This pin is the pivot on one side of a welding positioner's tilting cradle. Datum is the outer face of the cradle's boss, whose 75 mm bore runs 133 mm inward. Outward, the pin carries a hub with two greased bronze bushes of 75.06 mm bore. Their flanges begin 3.8 mm and end 157.8 mm from the datum, and the load of up to 40 kN acts midway, 81 mm out. Between boss and hub the pin also passes through a thrust washer, 3.5 mm thick, of 75.1 mm bore and 95 mm outside. The pin turns with the cradle, through 135° at 0.37 rpm. It goes in from outside, once the cradle hangs between the arms, and must come out the same way. An M12 screw through the boss, 22 mm inside the datum, has to keep it from turning or creeping out. Two per machine make 60 a year.

The pin is a cantilever. At the boss's face it bends by 40 kN × 81 mm = 3.2 kN m, which is 78 MPa in a 75 mm bar. A mild steel would survive that, but the surface also runs in bronze amid grinding dust, so it is 42CrMo4 bar as sold hardened, about 30 HRC, and needs no heat treatment of its own.

It is ground to 74.96 mm over its whole length. That gives 0.04 mm of play in the boss, so it pushes in by hand, and 0.1 mm in the bushes for grease.

The shank is 287 mm long and ends 4 mm short of the boss's inner end. A head of 100 × 10 mm outside holds the hub in place, with 0.3 mm of end play each way. The ends are chamfered to find the bores.

The M12 thread is cut 35 mm deep into the side, 180 mm from the head, so one screw stops both turning and sliding.

Once the pin sticks in the boss, the head's rim is no help: it stands only 0.3 mm off a bush flange that is wider, 115 mm, so no puller gets behind it. The head's outer face therefore has a central M16 thread, 30 mm deep, for a draw bolt. With the lock screw out, a greased class 8.8 bolt can pull with up to 80 kN, as turning it twists it too, against a bridge that spans the head and stands on the hub.

The part in CadQuery (millimetres):

```python
"""Trunnion pin about z: z = 0 is the head's inner face, 158.1 mm outside the boss's outer face, and z runs outward.
ARM_X, BOSS_X, LOCK_X and PIN_HEAD_X count from the machine's middle."""

import cadquery as cq

PITCH = {3: 0.5, 4: 0.7, 5: 0.8, 6: 1, 8: 1.25, 10: 1.5, 12: 1.75, 14: 2, 16: 2, 20: 2.5}
ARM_X = (540, 676)
ARM_MID = sum(ARM_X) / 2
HUB_HALF = 73
TRUNNION_D = 75
BUSH_FLANGE = (115, 4)
LOCK_THREAD = 35
DRAW_THREAD = (16, 30)  # in the head's outer face, for the bolt that draws the pin out
THRUST_WASHER = (TRUNNION_D + 0.1, 95, 3.5)  # between hub and boss, both faced after welding
BOSS_X = (394, ARM_MID - HUB_HALF - BUSH_FLANGE[1] - 0.3 - THRUST_WASHER[2])
LOCK_X = 505
PIN_HEAD_X = ARM_MID + HUB_HALF + BUSH_FLANGE[1] + 0.3
PIN_HEAD = (100, 10)
PIN_CHAMFER = 2


def tapped(body, m, depth, places, plane):
    """Blind tapped holes, drilled three pitches deeper than the thread."""
    return (
        body.copyWorkplane(plane)
        .pushPoints(places)
        .cboreHole(round(m - PITCH[m], 1), m, depth, depth + 3 * PITCH[m])
    )


shank = (
    cq.Workplane("XY")
    .circle((TRUNNION_D - 0.04) / 2)
    .extrude(BOSS_X[0] + 4 - PIN_HEAD_X)
    .faces("<Z")
    .edges()
    .chamfer(PIN_CHAMFER)
)
head = (
    cq.Workplane("XY")
    .circle(PIN_HEAD[0] / 2)
    .extrude(PIN_HEAD[1])
    .edges("%CIRCLE")
    .chamfer(PIN_CHAMFER)
)

pin = shank.union(head)
pin = tapped(pin, 12, LOCK_THREAD, [(0, LOCK_X - PIN_HEAD_X)], cq.Workplane("YZ", origin=(TRUNNION_D / 2, 0, 0)))
pin = tapped(pin, *DRAW_THREAD, [(0, 0)], cq.Workplane("XY", origin=(0, 0, PIN_HEAD[1])))

result = pin
```
